In a robotic finger, this part is the first moving piece: it flexes at the knuckle and carries the axis on which the finger swings sideways. Datum: knuckle axis, x along the finger, y across, z to the back.

- Knuckle: a 2 mm pin, which turns with this part, in a fork 10.4 mm wide. Flexion -10 to 90 degrees, peak torque 1.5 N m.
- Coupler: 3.8 mm wide, 2 mm pin at x -3.0, z 7.4. It stays parallel to the palm and pushes with up to 500 N while its pin turns.
- Swing axis: parallel to z at (9, 3), a 3.4 mm hexagon shaft. On it a wheel, 7.9 mm across and 3 mm thick, is held still against 0.75 N m, with a shield out to 4.5 mm radius.
- The finger's gear head straddles this part with a 6.2 mm gap.
- The finger's flat root face lies 5.3 mm ahead of the swing axis. Swing is ±20 degrees and needs a stop toward +y.
- 400 a year.

Two axes at right angles, 9 mm apart, and a 500 N push at the horn call for one strong piece. I mill it from 7075-T6.

The hub is 10.2 mm wide, 0.1 mm clear of the fork on each side, and an M2 set screw locks it on the pin. The horn has two ears with the coupler in a 4 mm slot between them, so each ear takes 250 N. Their 3 mm bores hold bronze bushes, as the pin turns there under load.

The tongue is 5.8 mm thick, 0.2 mm clear of the gear head on each side. A 3.1 mm slot takes the wheel, and a broached hexagon through both cheeks keeps shaft and wheel from turning. A lobe of 1.5 mm radius stands beside the tongue. It meets the finger's flat root face at 23 degrees, 3 past the working range, so in normal use it never touches.

The model, in CadQuery:

```python
"""Finger carrier."""

import math
import cadquery as cq

RANGES = {"index": ((-10, 90), (-20, 20), (-25, 90), (-25, 90))}
SPREAD_Y = 3
SPREAD_AT = {"index": (9, SPREAD_Y)}  # spread axis in the carrier: 9 from the knuckle clears the gear head
SMALL = dict(hex=3.4, motor_x=-4.5)  # the fifteen drives in the digits
LARGE = dict(gap=5.2)  # the five drives in the palm
MOTOR_FLANGE = 0.8
PIN = 2
RUNNING = 0.015
LEAD_IN = 0.2
BUSH_D = 3
HEX_PILOT, HEX_LEAD, HEX_CORNER = 0.1, 0.4, 0.2  # hexagon holes: broached with round corners from a drill 0.1 under the flats, and countersunk
PITCHES = {1.6: 0.35, 2: 0.4, 2.5: 0.45, 3: 0.5, 4: 0.7}
TONGUE_HALF = 2.9
TONGUE_R = 3.3
WHEEL_SLOT = 3.1
WHEEL_ROOM = 5.5
BARREL_FACE = SMALL["motor_x"] - MOTOR_FLANGE
CRANK, CRANK_LEAN = 8, -22  # parallelogram; the cranks lean back when the finger is straight
BUSHED_EYE_R = 2.3
LINK_W = 3.8
LINK_TOP = 3
HUB_R = 2.2
HORN_HALF = 4
STOP_R, STOP_ARM, OVERTRAVEL = 1.5, 3.1, 3  # the carrier's lobe meets the barrel's root 3 degrees past the spread's range


def belt(workplane, circles):
    """The outline that runs anticlockwise round circles (x, y, r); a negative radius is a hollow, 0 a corner."""
    normals = [math.atan2(b[1] - a[1], b[0] - a[0]) - math.acos((a[2] - b[2]) / math.dist(a[:2], b[:2])) for a, b in zip(circles, circles[1:] + circles[:1])]
    for i, (x, y, r) in enumerate(circles):
        enter, leave = normals[i - 1], normals[i]
        turn = (leave - enter) % math.tau - (math.tau if r < 0 else 0)
        start, middle, end = [(x + r * math.cos(a), y + r * math.sin(a)) for a in (enter, enter + turn / 2, enter + turn)]
        workplane = workplane.lineTo(*start) if i else workplane.moveTo(*start)
        if r:
            workplane = workplane.threePointArc(middle, end)
    return workplane.close()


def turned(profile, at, into):
    """Revolves a profile of (radius, length) about an axis."""
    solid = cq.Workplane("XZ").polyline(profile).close().revolve(360, (0, 0), (0, 1))
    return solid.val().moved(cq.Plane(origin=at, normal=into).location)


def bore(at, into, d, depth, lead):
    """A flat-bottomed hole with a lead-in chamfer."""
    return turned([(0, 0), (d / 2 + lead, 0), (d / 2, lead), (d / 2, depth), (0, depth)], at, into)


def tap(at, into, d, depth):
    """A tapped hole with its tap drill's run-out."""
    core, deep = (d - PITCHES[d]) / 2, depth + 2 * PITCHES[d]
    return turned([(0, 0), (d / 2, 0), (d / 2, depth), (core, depth), (core, deep), (0, deep + core * math.tan(math.radians(20)))], at, into)


HORN = (CRANK * math.sin(math.radians(CRANK_LEAN)), CRANK * math.cos(math.radians(CRANK_LEAN)))
digit = "index"
neck = [(3.2, 5.1, 0), (1, 5.1, 0), (1, -1, 0), (HUB_R, -1, 0), (HUB_R + 1.25, 0.6, -1.25)]

half, top, (x, y) = LARGE["gap"] - 0.1, TONGUE_HALF, SPREAD_AT[digit]
reach, swing = -BARREL_FACE - STOP_R, math.radians(RANGES[digit][1][1] + OVERTRAVEL)
stop = (
    x + reach * math.cos(swing) - STOP_ARM * math.sin(swing),
    y + reach * math.sin(swing) + STOP_ARM * math.cos(swing),
)

# horn, forked for the link
horn = belt(
    cq.Workplane("XZ", origin=(0, HORN_HALF, 0)),
    [(*HORN, BUSHED_EYE_R), (-HUB_R - 3, 2.3, -3), (-HUB_R, 0, 0), (HUB_R, 0, 0), (HUB_R, top, 0)],
).extrude(2 * HORN_HALF)
fork = cq.Workplane("XY", origin=(0, 0, LINK_TOP)).rect(20, LINK_W + 0.2).extrude(10)

# hub
hub = (
    cq.Workplane("XY")
    .box(2 * HUB_R, 2 * half, 2 * top)
    .edges("|Y and <X and <Z").fillet(2.5)
    .edges("|Y and <X and >Z").fillet(2)
)

# tongue with the stop's lobe
tongue = belt(
    cq.Workplane("XY", origin=(0, 0, -top)),
    [(x, y, TONGUE_R), (*stop, STOP_R), *neck],
).extrude(2 * top)

# room for the wheel
slot = (
    cq.Workplane("XY")
    .box(WHEEL_ROOM + 10, 40, WHEEL_SLOT)
    .edges("|Y").fillet(1.3)
    .translate((x + (10 - WHEEL_ROOM) / 2, 0, 0))
)

# broached hole for the joint's shaft; its countersunk mouth turns the shaft's corners into line
broach = (
    cq.Workplane("XY", origin=(x, y, -top))
    .polygon(6, 2 * SMALL["hex"] / math.sqrt(3))
    .extrude(2 * top)
    .edges("|Z").fillet(HEX_CORNER)
)

result = (
    horn.cut(fork)
    .union(hub)
    .union(tongue)
    .cut(slot)
    .cut(bore((x, y, -top), (0, 0, 1), SMALL["hex"] - HEX_PILOT, 2 * top, HEX_LEAD))
    .cut(broach)
    .cut(bore((0, half, 0), (0, -1, 0), PIN + RUNNING, 2 * half, LEAD_IN))
    .cut(bore((HORN[0], HORN_HALF, HORN[1]), (0, -1, 0), BUSH_D, 2 * HORN_HALF, LEAD_IN))
    .cut(tap((0, 0, LINK_TOP), (0, 0, -1), 2, 3.3))
)
```
